The rudder servo of a drone sits in its fin, on a removable cover in the left skin. This part is the seat for that cover.

- Datum: the fin's centre plane, and the cover's middle.
- Cover: 76 × 86 mm, 5 mm corners, flush with the skin. Its inner face lies 10.3 mm from the centre plane. Four 2.9 mm tapping screws on 67 × 76 mm.
- Servo and its two posts: on the cover's inside, 57 mm long in the 76 mm direction. They must pass through.
- Skin: 2 mm ABS, opening 76.8 × 86.8 mm. Its inner face is 15 mm from the centre plane at the opening's front edge, and only about 10 mm at the top of its rear edge, as the fin tapers towards the rudder; it is more towards the body.
- Nothing may cross the centre plane.
- Load: the servo's 5.5 N m peak on a 30 mm arm, a rod force of 183 N.
- Outdoor aircraft; 60 a year.

Screws in 2 mm skin would tear out, so the rod's 183 N goes into a frame bonded behind the opening. Its outline is 7 mm larger than the cover all round, which gives the glue face, and its outer side follows the skin's curve. Sintered PA12 makes that curve and the flat seat together.

The cover drops into a recess with 0.4 mm of play and rests on a ledge 10.3 mm from the centre plane, so it ends flush. The ledge is 7 mm deep, almost the full grip of a short tapping screw, and still stays 3.3 mm clear of the centre plane. Four 2.2 mm pilot holes go right through it.

A 59 × 82 mm window lets the servo and its posts pass with 1 mm to spare at each end. This leaves the ledge 8.5 mm wide on the two sides with the screws, and 2 mm on the others, where the cover only rests.

The model, in FreeCAD:

```python
"""Rudder frame, in the servo's axes: the origin is on its output shaft, x points aft to the rudder, and z runs up along the rudder's hinge.

The fin's centre plane is y = 0, and the left skin lies toward -y. The middle of the cover, here called the tray, is at x = -10, z = -1.5.

The hull, the fin and the rudder's hinge are first set out in the aircraft's axes: x to the left, y aft from the spinner's tip, z up from the thrust line. The inverse of RUDDER_SERVO brings the hull into the servo's.
"""

import math
import FreeCAD as App
import Part
from FreeCAD import Vector

GLUE = 0.1
SEAM = 0.4  # round a hatch or cover
PILOT = 2.2  # hole for a 2.9 tapping screw
HULL = [  # y, half width, belly, spine, widest line, fullness above and below it
    (192, 44, -44, 44, 0, 2.0, 2.0),
    (196, 84, -60, 80, 0, 2.3, 2.0),
    (212, 134, -80, 116, 0, 2.8, 2.1),
    (246, 184, -101, 149, 0, 3.1, 2.2),
    (310, 212, -126, 173, 0, 3.3, 2.4),
    (410, 218, -141, 185, 0, 3.3, 2.6),
    (600, 212, -165, 191, 0, 3.2, 2.9),
    (800, 212, -188, 205, 0, 3.2, 3.0),
    (1000, 207, -205, 226, 20, 3.5, 3.0),
    (1200, 194, -201, 218, 40, 3.7, 3.1),
    (1400, 174, -175, 188, 40, 3.3, 3.0),
    (1700, 126, -140, 128, 10, 2.6, 2.6),
    (2000, 82, -134, 84, -10, 2.3, 2.3),
    (2250, 50, -143, 62, -20, 2.3, 2.3),
    (2450, 24, -156, 55, -25, 2.4, 2.4),
    (2560, 9, -162, 55, -25, 2.4, 2.4),
    (2700, 7, -166, 55, -25, 2.4, 2.4),
]
BODY_SPAN = (680, 2680, 70)
SHELL = 2
DRAFT = 1.5  # of both halves, from the centre seam
FIN_EDGE = [(1800, 110), (1900, 96), (2000, 87), (2090, 88), (2170, 103), (2240, 127), (2315, 168), (2380, 222), (2430, 272), (2462, 315), (2500, 368), (2700, 600)]
FIN_HALF, FIN_NOSE, FIN_TAPER = 17, 60, 130
RAKE, RUDDER_HINGE = 29, (2580, 240)
RUDDER_Z = (52, 366)
RUDDER_CHORD = 80
RUDDER_HALF = 9
HINGE_GAP = 1.2
BEVEL = 22
SERVO_MIDDLE = -10
ARM = 30
ARM_TOP = 17.5
ROD_INSET = 12
HORN_EYE = (-7, 21)
RODS = {"aileron": 90, "elevator": 130, "rudder": 40, "steering": 100, "throttle": 180}
SERVO_TRAY, TRAY_HOLES, TRAY_SEAT = (76, 86), (67, 76), 10.3


def tan(angle):
    return math.tan(math.radians(angle))


def ease(t):
    t = min(max(t, 0), 1)
    return t * t * (3 - 2 * t)


def bisect(values, value):
    """How many of the rising values are not above this one."""
    return sum(v <= value for v in values)


def running_sum(values):
    run = [0]
    for value in values:
        run.append(run[-1] + value)
    return run


def between(table, y):
    """The row of a table at y, on curves that pass through its rows and never overshoot them."""
    k = min(max(bisect([row[0] for row in table], y) - 1, 0), len(table) - 2)
    rate = lambda i: [(b - a) / (table[i + 1][0] - table[i][0]) for a, b in zip(table[i], table[i + 1])]
    slope = lambda i: rate(min(i, len(table) - 2)) if i in (0, len(table) - 1) else [2 * p * q / (p + q) if p * q > 0 else 0 for p, q in zip(rate(i - 1), rate(i))]
    h = table[k + 1][0] - table[k][0]
    t = (y - table[k][0]) / h
    return [(1 + 2 * t) * (1 - t) ** 2 * a + t * (1 - t) ** 2 * h * p + t * t * (3 - 2 * t) * b + t * t * (t - 1) * h * q for a, b, p, q in zip(table[k], table[k + 1], slope(k), slope(k + 1))][1:]


def hinge_y(z):
    return RUDDER_HINGE[0] + (z - RUDDER_HINGE[1]) * tan(RAKE)


def section_at(y, steps=400):
    """The left half of the fuselage at y, from belly to spine, as points x + z i. Toward the tail the body flows into the fin."""
    half, belly, spine, mid, above, below = between(HULL, y)
    edge = lambda at: between(FIN_EDGE, max(at, FIN_EDGE[0][0]))[0]
    fin, hollow = ease((y - FIN_EDGE[0][0]) / 250), ease((y - FIN_EDGE[0][0]) / 600)
    top = spine + fin * (edge(y) - spine)
    lean = 1 / math.hypot(1, edge(y + 1) - edge(y))
    shoulder = spine + 80 * math.tanh((top - spine) / 80)
    nose = lambda depth: math.sqrt(1 - (1 - min(max(depth / FIN_NOSE, 0), 1)) ** 2)
    points = []
    for k in range(steps + 1):
        z = belly + (top - belly) * ease((1 - math.cos(k * math.pi / steps)) / 2)
        blade = fin * nose((top - z) * lean) * nose((z - belly) / 2) * (FIN_HALF - 10 * ease((y - hinge_y(z) + FIN_TAPER) / (FIN_TAPER + 55)))
        if z > mid:
            swell = max(1 - ((z - mid) / (shoulder - mid)) ** above, 0) ** (1 / above + 2.2 * hollow)
        else:
            swell = max(1 - ((mid - z) / (mid - belly)) ** below, 0) ** (1 / below)
        x = blade + (half - blade) * swell if 0 < k < steps else 0
        points.append(complex(x, z - tan(DRAFT) * x * (2 * z - top - belly) / (top - belly)))
    return points


def outline(y, count=28):
    """A few points of that section, closer together where it curves."""
    fine = section_at(y)
    steps = [b - a for a, b in zip(fine, fine[1:])]
    last = len(steps) - 1
    turns = []
    for k in range(last + 1):
        turn = steps[min(k + 1, last)] / steps[max(k - 1, 0)]
        turns.append(abs(math.atan2(turn.imag, turn.real)) / 2)
    run = running_sum(abs(step) * (0.003 + turn / abs(step)) ** 0.4 for step, turn in zip(steps, turns))
    picked = [(0, 0)]
    for i in range(1, count):
        s = run[-1] * i / count
        k = bisect(run, s) - 1
        picked.append((k, (s - run[k]) / (run[k + 1] - run[k])))
    picked.append((last, 1))
    points = [fine[k] + steps[k] * t for k, t in picked]
    return [Vector(p.real, y, p.imag) for p in points]


def normals(y):
    row = outline(y)
    wide = [Vector(-row[1].x, y, row[1].z), *row, Vector(-row[-2].x, y, row[-2].z)]
    return [(b - a).cross(after - before).normalize() for a, b, before, after in zip(outline(y - 1), outline(y + 1), wide, wide[2:])]


def skin_row(y, out):
    """The section moved outward, square to the skin."""
    return [p + n * out for p, n in zip(outline(y), normals(y))]


def flat_row(y, out):
    """The same in the plane of the section."""
    return [p + Vector(n.x, 0, n.z) * (out / max(n.x**2 + n.z**2, 0.1)) for p, n in zip(outline(y), normals(y))]


def stations(first, last, count):
    """Where the sections of a loft lie: at even steps along the outline, or it would bulge."""
    ys = [first + (last - first) * (k / 600) ** 2 for k in range(601)]
    size = [(y, between(HULL, y)[0] * 1.5, between(FIN_EDGE, max(y, 2000))[0] * 1.2) for y in ys]
    run = running_sum(math.dist(a, b) for a, b in zip(size, size[1:]))
    found = []
    for i in range(count + 1):
        s = run[-1] * i / count
        k = min(bisect(run, s) - 1, 599)
        found.append(round(ys[k] + (ys[k + 1] - ys[k]) * (s - run[k]) / (run[k + 1] - run[k]), 2))
    return found


def spline(points, start_way, end_way):
    """A cubic that passes the points at 0, 1, 2 and so on, with the given derivatives at its ends."""
    last = len(points) - 1
    poles = [points[0], points[0] + start_way / 3, *points[1:-1], points[-1] - end_way / 3, points[-1]]
    # The inner poles settle to where the curve meets every point
    for sweep in range(40):
        for i in range(1, last):
            a = 3 if i == 1 else 2
            c = 3 if i == last - 1 else 2
            poles[i + 1] = (points[i] * 12 - poles[i] * a - poles[i + 2] * c) / (12 - a - c)
    curve = Part.BSplineCurve()
    curve.buildFromPolesMultsKnots(poles, [4] + [1] * (last - 1) + [4], [float(k) for k in range(last + 1)], False, 3)
    return curve.toShape()


def arch(points, side=1):
    ways = [Vector(way * side, 0, tan(DRAFT)).normalize() * (b - a).Length for way, (a, b) in ((1, points[:2]), (-1, points[-2:]))]
    return spline([Vector(p.x * side, p.y, p.z) for p in points], *ways)


def hull_rows(span, out):
    ys = stations(*span)
    return [flat_row(y, out) if y in (ys[0], ys[-1]) else skin_row(y, out) for y in ys]


def hull(span, out):
    """The whole body inside a surface that lies so far outside the fuselage's."""
    wires = [Part.Wire([arch(row), arch(row, -1)]) for row in hull_rows(span, out)]
    return Part.makeLoft(wires, True, False, False, 8)


def facing(origin, z_dir, x_dir):
    x_dir, z_dir = Vector(x_dir), Vector(z_dir)
    return App.Placement(Vector(origin), App.Rotation(x_dir, z_dir.cross(x_dir), z_dir, "ZXY"))


def along(start, end, x_dir):
    """For a bar that runs from start to end along its z."""
    z_dir = (end - start).normalize()
    return facing(start, z_dir, x_dir - z_dir * z_dir.dot(x_dir))


AFT = Vector(0, 1, 0)


class Surface:
    def __init__(self, place, chord, half, horn, side):
        self.place = place
        self.chord = chord
        self.half = half
        self.horn = horn
        self.side = side


RUDDER_FOOT, RUDDER_HEAD = [Vector(0, hinge_y(z), z) for z in RUDDER_Z]
RUDDER = Surface(along(RUDDER_FOOT, RUDDER_HEAD, AFT), RUDDER_CHORD, RUDDER_HALF, 53, 1)


def surface_section(surface):
    """Half of the wedge: the land on its nose, the end of the bevel, the trailing edge."""
    shoulder = HINGE_GAP + (surface.half - 3) * tan(BEVEL)
    return [(HINGE_GAP, 2.4), (round(shoulder, 1), round(surface.half - 0.4, 1)), (surface.chord, 1)]


def horn_seat(surface):
    """On the surface's face, in its own axes."""
    (x0, y0), (x1, y1) = surface_section(surface)[1:]
    return facing((x0 + 1, surface.side * (y0 + (y1 - y0) / (x1 - x0)), surface.horn), (y0 - y1, surface.side * (x1 - x0), 0), (x1 - x0, surface.side * (y1 - y0), 0))


def horn_eye(surface):
    return horn_seat(surface).multVec(Vector(HORN_EYE[0], 0, HORN_EYE[1]))


def link_length(kind):
    return RODS[kind] + 2 * ROD_INSET


def ahead_of(eye, kind, rise):
    """The coordinate, ahead of the horn's eye, of an arm's ball that stands so much higher."""
    return eye - math.sqrt(link_length(kind) ** 2 - rise**2)


def flat_servo(surface, kind):
    """A servo that lies flat ahead of its surface, its shaft along the hinge."""
    eye = horn_eye(surface)
    shaft = Vector(ahead_of(eye.x, kind, surface.side * ARM - eye.y), 0, surface.horn + 2 - ARM_TOP)
    return surface.place * App.Placement(shaft, App.Rotation())


RUDDER_SERVO = flat_servo(RUDDER, "rudder")
TRAY_MIDDLE = (SERVO_MIDDLE, -1.5)  # x, z in the servo's axes


def tray_screws(side):
    """In the servo's axes; side is the y of the skin that the tray lies in."""
    return [Vector(TRAY_MIDDLE[0] + a * TRAY_HOLES[0] / 2, side * (TRAY_SEAT + 2), TRAY_MIDDLE[1] + b * TRAY_HOLES[1] / 2) for a in (-1, 1) for b in (-1, 1)]


def pad(x, z, width, height, corner, start, end):
    """A plate with round corners, centred on x and z, from y = start to y = end."""
    box = Part.makeBox(width, end - start, height, Vector(x - width / 2, start, z - height / 2))
    corners = [e for e in box.Edges if e.BoundBox.XLength < 0.01 and e.BoundBox.ZLength < 0.01]
    return box.makeFillet(corner, corners)


def tray_plate(side, grow, start, end):
    """The tray's outline, between two distances from the servo's middle plane."""
    return pad(*TRAY_MIDDLE, SERVO_TRAY[0] + 2 * grow, SERVO_TRAY[1] + 2 * grow, 5 + grow, *sorted((side * start, side * end)))


room = hull(BODY_SPAN, -SHELL - GLUE).transformed(RUDDER_SERVO.inverse().toMatrix())
side = -1

frame = tray_plate(side, 7, TRAY_SEAT - 7, 40).common(room)
frame = frame.cut(tray_plate(side, SEAM, TRAY_SEAT, 50))
frame = frame.cut(pad(*TRAY_MIDDLE, 59, SERVO_TRAY[1] - 4, 3, -50, 50))
for screw in tray_screws(side):
    frame = frame.cut(Part.makeCylinder(PILOT / 2, 12, screw, Vector(0, -side, 0)))

result = frame
Part.show(result)
```
